We need the end piece of a reducer stack, which holds the output bearing of a camera head's leaning neck.

Datum is the end face of the ring it closes. That ring is 50 mm across, with a recess 39 mm in diameter and 2.5 mm deep. The bearing, 25 x 37 x 7 mm, stands on the recess's floor and so sticks out 4.5 mm. Your piece must centre it and hold its outer ring endways. On the inner ring sits a turning spacer, 28 mm across.

Six M2.5 screws on a 44 mm circle clamp the whole stack, with their heads, 4.5 mm across and 2.5 mm high, on your piece. A plate turns past 8.5 mm from the datum, and nothing may touch it. The bearing carries less than 200 N across its axis. Indoor use, two a year.

The passing plate sets the thickness: 8.5 mm less 2.5 mm for the screw heads leaves 6 mm. I make the ring 5.5 mm thick, so the heads clear by 0.5 mm.

The bearing sits in a 37 mm bore, 6.5 mm deep, and a lip 1 mm thick holds its outer ring. The lip opens to 34 mm, which leaves 3 mm all round the turning spacer. A spigot 2 mm long centres the piece in the 39 mm recess with 0.02 mm of play. It stops 0.5 mm short of the floor, so the screws never close the stack on the spigot.

I have the lip fitted to its own bearing. A lip always turned to 4.5 mm from the end face would hold only a bearing of full width: a standard one may be up to 0.12 mm narrower than 7 mm, and its outer ring would then be loose endways by as much. So the turner first measures how far the bearing sticks out of the recess, and turns the lip's inner face to that depth from the end face, or up to 0.02 mm less. The program shows the lip for a full 7 mm; a narrower bearing makes the bore shallower and the lip thicker, by 0.14 mm at most.

That spigot has a wall of only 1 mm, and the lip is as thin, so I turn the piece from stainless 303 rather than aluminium. Bore, spigot and end face can be cut in one chucking, which keeps them true to each other. Six 2.9 mm holes pass the screws.

CAD program (CadQuery, mm):

```python
"""Bearing cap, turned about the x axis. The brief's datum lies at x = -54, and the passing plate on the -x side of it."""

import cadquery as cq

LEAD_IN = 0.3
CLEARANCE_OF = {2: 2.2, 2.5: 2.9, 3: 3.4, 4: 4.5, 5: 5.5}
SLIP = 0.02  # play of a pilot, taken off the shaft
LEAN_BEARING = (25, 37, 7)  # 6805

GEAR_D = 50
GEAR_BOLT_R = 22
CAP_X = -54
GEAR_END_X = -59.5
CAP_SPIGOT = 39
LIP_D = 34
SEAM = 0.4
CUP_X = -50.5
LEAN_BEARING_X = CUP_X - 1

# The lip's inner face is drawn for a bearing of full width; it is turned to the measured one, or up to 0.02 closer to the end face
CAP_OUTLINE = [
    (GEAR_END_X, LIP_D / 2),
    (GEAR_END_X, GEAR_D / 2),
    (CAP_X, GEAR_D / 2),
    (CAP_X, (CAP_SPIGOT - SLIP) / 2),
    (LEAN_BEARING_X - 0.5, (CAP_SPIGOT - SLIP) / 2),
    (LEAN_BEARING_X - 0.5, LEAN_BEARING[1] / 2),
    (LEAN_BEARING_X - LEAN_BEARING[2], LEAN_BEARING[1] / 2),
    (LEAN_BEARING_X - LEAN_BEARING[2], LIP_D / 2),
]

cap = (
    cq.Workplane("XY")
    .polyline(CAP_OUTLINE)
    .close()
    .revolve(360, (0, 0, 0), (1, 0, 0))
    .edges(cq.selectors.RadiusNthSelector(-1))
    .chamfer(SEAM)
    .edges(">X")
    .chamfer(LEAD_IN)
)

gear_screws = (
    cq.Workplane("YZ", origin=(GEAR_END_X, 0, 0))
    .polarArray(GEAR_BOLT_R, 30, 360, 6)
    .circle(CLEARANCE_OF[2.5] / 2)
    .extrude(CAP_X - GEAR_END_X)
)

result = cap.cut(gear_screws)
```
